Four upright legs join an aircraft's pod to its landing skids. This part is the upper half of the clamp at the foot of each leg. Make eight a year.

Dimensions start at the skid tube's axis.

- Grip the upper half of a 73.0 mm tube.
- A matching lower half comes up from below. Its ears are 16 mm thick, and two M8 × 35 screws pass up through them, 49 mm either side of the axis.
- Hold the leg on an M12 cross bolt 68 mm above the axis. The leg is 19.05 mm thick, with a 19 mm end radius.
- The leg stays upright while the tube slopes by up to 12°, so the joint must turn.
- Carry 5.5 kN down the leg in a hard landing.
- Allow removal with hand tools, outdoors.

Saddle, ears and fork all share one profile, so the part is milled from 44.45 mm thick 6061-T6 plate. Drilling follows in a jig. It is tumbled and left bare, which 6061 stands outdoors.

The fork's slot is 19.35 mm wide, 0.15 mm clear on each side of the leg. Its floor lies 24 mm below the bolt; the leg's end needs 19 mm, so it can turn. Each fork arm is 10.35 mm thick. At 5.5 kN the bolt bears on them at 5,500 / (2 × 10.35 × 12) = 22 MPa.

The split face stands 1 mm above the tube's axis. With the same gap on the lower half, the screws squeeze the tube before the halves can meet. The ears are 16 mm thick and tapped M8 right through, which gives two diameters of thread in aluminium and needs no nuts.

CAD program (OpenSCAD, mm):

```openscad
// Clamp saddle, drawn on its side: y is up from the skid tube's axis, and z runs along the tube from one face.

$fn = 192;

HEAVY = 19.05;
CLEAR_8 = 9;
X = [0, 90, 0];
Y = [90, 0, 0];
SKID_TUBE = [73.025, 4];                      // springs back from a landing at 1 m/s; in a harder one it yields, spares the pod and is unbolted
CLAMP = [44.45, 120];
CLAMP_BOLT = 49;
CLAMP_EAR = 16;
CLAMP_GAP = 1;
PIVOT_RISE = 68;

clevis = true;

// Hole (middle, way, bore, reach to each side)
module pierce(at, way, d, reach) {
    translate(at) rotate(way) cylinder(d = d, h = 2 * reach, center = true);
}

module rounded_rectangle(size, r) {
    offset(r = r) square([size[0] - 2 * r, size[1] - 2 * r], center = true);
}

module outline() {
    difference() {
        // fillets where the ears and the clevis meet the ring
        offset(r = -5) offset(delta = 5) union() {
            circle(r = SKID_TUBE[0] / 2 + 6);
            square([CLAMP[1], 2 * (CLAMP_GAP + CLAMP_EAR)], center = true);
            if (clevis)
                square([HEAVY + 21, 2 * (PIVOT_RISE + 17)], center = true);
        }
        // upper half only, clear of the clamp gap
        translate([-CLAMP[1], -CLAMP[1]])
            square([2 * CLAMP[1], CLAMP[1] + CLAMP_GAP]);
        circle(d = SKID_TUBE[0]);
        if (clevis)
            translate([0, PIVOT_RISE]) rounded_rectangle([HEAVY + 0.3, 48], 5);
    }
}

difference() {
    linear_extrude(height = CLAMP[0]) outline();
    for (x = [-CLAMP_BOLT, CLAMP_BOLT])
        pierce([x, 0, CLAMP[0] / 2], Y, clevis ? 8 : CLEAR_8, 2 * CLAMP_EAR);
    if (clevis)
        pierce([0, PIVOT_RISE, CLAMP[0] / 2], X, 12.2, HEAVY + 5);
}
```
